Please draw the bar that presses a rubber skirt against the side plate of a sweeper's roller chamber. There is one on each side, so 400 a year.

The datum is the middle of the screw line, which is level. Four M3 screws go through bar and skirt into threads in the plate, at 50 and 78 mm either side of the datum. The plate's lower edge is level too, 6 mm below the line. The skirt is 192 mm long and 3 mm thick, and hangs 36 mm below the line to seal near the floor; it must be held evenly.

The catch is a roller arm that swings just outside the plate. Its round end, 22.5 mm in radius, comes down until its centre is 25 mm above the line and 14 mm ahead of the datum. Nothing may touch it there. Dust and the odd damp patch on the floor are normal.

The arm's round end comes down to 2.5 mm above the screw line, right in the middle of the bar. A plain bar would be hit, so the middle has a notch 74 mm wide whose floor lies 1 mm below the line. That leaves about 3 mm under the arm, and the notch is centred, so one piece fits both sides.

To keep the bar in one piece under the notch, it reaches further down than up: 12 mm below the line and 8 above. There are 11 mm of steel left below the notch. Between the inner screws only the upper 5 mm of them press the rubber against the plate; the lower 6 mm hang past the plate's edge and stiffen the bar.

It is 172 mm long, laser cut from 2 mm mild steel, with 3.4 mm holes. Steel stays stiff at that thickness between screws. It is tumbled to take off the burrs, which would cut the rubber, and zinc plated against the damp.

The model, in CadQuery:

```python
"""Side strip."""

import cadquery as cq

CLEAR = {3: 3.4, 4: 4.5, 5: 5.5, 6: 6.6, 8: 9, 10: 10.2}  # ISO 273 clearance holes, but a closer one for M10
THIN_T = 2
RUBBER_T = 3
STRIP_W = 16
SIDE_BOLTS = (-78, -50, 50, 78)
SIDE_SKIRT_L = 192
ARM_NOTCH = 74


def arm_notch():
    """Room for a roller arm at its lowest."""
    return (
        cq.Workplane("XY")
        .center(0, 19)
        .rect(ARM_NOTCH, 40)
        .extrude(RUBBER_T)
        .edges("|Z")
        .fillet(8)
    )


bar = (
    cq.Workplane("XY")
    .center(0, -2)
    .rect(SIDE_SKIRT_L - 20, STRIP_W + 4)
    .extrude(THIN_T)
    .edges("|Z")
    .fillet(3)
    .cut(arm_notch())
    .faces(">Z")
    .workplane(origin=(0, 0, THIN_T))
    .pushPoints([(x, 0) for x in SIDE_BOLTS])
    .hole(CLEAR[3])
)

result = bar
```
